In a feeder for 8 mm component tape, something must hold the tape down on its bed just before the pick point, and give the cover film an edge to peel back over. Distances are measured back from the pick point, heights from the bed.

- The tape runs in a channel 8.4 mm wide, between a wall and a side cover.
- A toothed wheel 0.8 mm thick drives it, with its middle plane 6.5 mm from the wall. The teeth stand up to 1.1 mm above the bed, from 1.5 to 14.5 mm back.
- The film must stay on until about 3 mm before the pick point.
- Hold-down force: about 0.8 N, on paper or embossed tape, 0.2 to 1.1 mm thick beside the pockets. Embossed pockets hang in a groove in the bed.
- Support: a steel flange on the cover, 40 to 54 mm back, underside 2.6 mm up. Its bend starts 0.8 mm from the cover.
- 1,200 a year, running for years without adjustment.

A thin cantilever spring does both jobs, so the part is one strip of 0.3 mm 301 spring steel, laser-cut, formed, and spot-welded under the flange. It is 8 mm wide, which leaves 0.2 mm to the wall and to the cover.

From the flange's edge to the tip, where it meets the tape, it is 37.2 mm long and 7.3 mm wide at the root. That gives 3EI/L³ = 0.185 N/mm. Tape lifts it by 0.2 to 1.1 mm, so 3.5 mm of preload, set in forming, gives 0.7 to 0.85 N. At 0.85 N the root sees about 290 MPa, low for this strip.

The tip has to meet the tape first. A nose that lies flat on the bed is pressed up at its heel, 24 mm from the flange's edge: the strip tilts, and the tip, 13.2 mm ahead, rises off the tape by up to 0.9 mm, so the tape lies loose over the wheel and at the peeling edge. So the nose slopes down from the heel, which stands 1.0 mm up when the tip is on the bare bed. Under the thickest tape the tip rises 1.1 mm and the heel only 0.54 mm, so 0.6 mm is just enough to keep the heel clear and the whole force on the tip; the rest is for bends that come out a degree off. Over the top of the wheel the tape can rise about 0.3 mm at most, and the teeth stand 1.1 mm up.

The program draws the strip as it lies on the bare bed. As formed, before it is fitted, the heel is 1.7 mm lower and the tip 3.5 mm lower, which bends the nose about 4° down from the arm.

The tip ends 2.8 mm from the pick point. The teeth begin to rise ahead of that, so the slot for them is open at the tip. It is 1.4 mm wide, with 0.3 mm on each side of the wheel. At the root one edge is trimmed by 0.7 mm to clear the flange's bend.

CAD program (FreeCAD, mm):

```python
"""Tape leaf. It is to press tape of any thickness on the bed with about 0.8 N. The sprocket's teeth reach through its slot, and the film peels back over its tip.
x runs back from the pick point, y up with the bed at 54, and z across the tape with the channel's wall at 3.1. Drawn with the tip on the bare bed, and without preload: as formed, the heel is 1.7 lower and the tip 3.5."""

import math

import FreeCAD as App
import Part
from FreeCAD import Vector

UP = Vector(0, 0, 1)
FEEDER_T = 11.5
FEEDER_COVER_T = 0.8
TAPE_BED = 54
SPROCKET_T = 0.8
TAPE_LEAF_T, TAPE_LEAF_PATH, TAPE_LEAF_SPAN = 0.3, [(2.8, TAPE_BED), (16, TAPE_BED + 1), (38, 56.3), (52, 56.3)], (3.3, 11.3)  # the heel stands up, so that the tip bears
GEARMOTOR_FACE = 9


def block(x, y, z):
    """A box between two x, two y and two z."""
    return Part.makeBox(abs(x[1] - x[0]), abs(y[1] - y[0]), abs(z[1] - z[0]), Vector(min(x), min(y), min(z)))


def span(size, centre=0):
    return centre - size / 2, centre + size / 2


def rounded(points, radii):
    """Edges of an open way through the points, with an arc at each corner."""
    edges = []
    start = points[0]
    for before, p, after, r in zip(points, points[1:], points[2:], radii):
        a, b = (p - before).normalize(), (after - p).normalize()
        half = a.getAngle(b) / 2
        first = p - a * (r * math.tan(half))
        last = p + b * (r * math.tan(half))
        middle = p + (b - a).normalize() * (r / math.cos(half) - r)
        edges += [Part.LineSegment(start, first).toShape(), Part.Arc(first, middle, last).toShape()]
        start = last
    return edges + [Part.LineSegment(start, points[-1]).toShape()]


def strip(points, t, r):
    """Section of a sheet that is bent at each point; the metal lies left of the way, r is the inside radius."""
    path = [Vector(x, y, 0) for x, y in points]
    ways = [(b - a).normalize() for a, b in zip(path, path[1:])]
    lefts = [Vector(-w.y, w.x, 0) * t for w in ways]
    other = [path[0] + lefts[0]]
    other += [p + (a + b) * (1 / (1 + a.dot(b) / t ** 2)) for p, a, b in zip(path[1:], lefts, lefts[1:])]
    other += [path[-1] + lefts[-1]]
    left_turns = [a.cross(b).z > 0 for a, b in zip(ways, ways[1:])]
    edges = rounded(path, [r + t if left else r for left in left_turns])
    edges += [Part.LineSegment(path[-1], other[-1]).toShape()]
    edges += rounded(other[::-1], [r if left else r + t for left in left_turns[::-1]])
    edges += [Part.LineSegment(other[0], path[0]).toShape()]
    return Part.Face(Part.Wire(edges))


WHEEL_Z = GEARMOTOR_FACE + 0.2

(tip, _), (heel, _), (root, _), (tail, _) = TAPE_LEAF_PATH
low, high = TAPE_LEAF_SPAN
section = strip(TAPE_LEAF_PATH, TAPE_LEAF_T, 10 * TAPE_LEAF_T)
leaf = section.translated(UP * low).extrude(UP * (high - low))
leaf = leaf.cut(block((tip - 1, heel - 1), span(10, TAPE_BED), span(SPROCKET_T + 0.6, WHEEL_Z + SPROCKET_T / 2)))
leaf = leaf.cut(block((root - 4, tail), span(10, TAPE_BED), (FEEDER_T - FEEDER_COVER_T - 0.1, high)))  # clear of the cover's bend

result = leaf
Part.show(result)
```
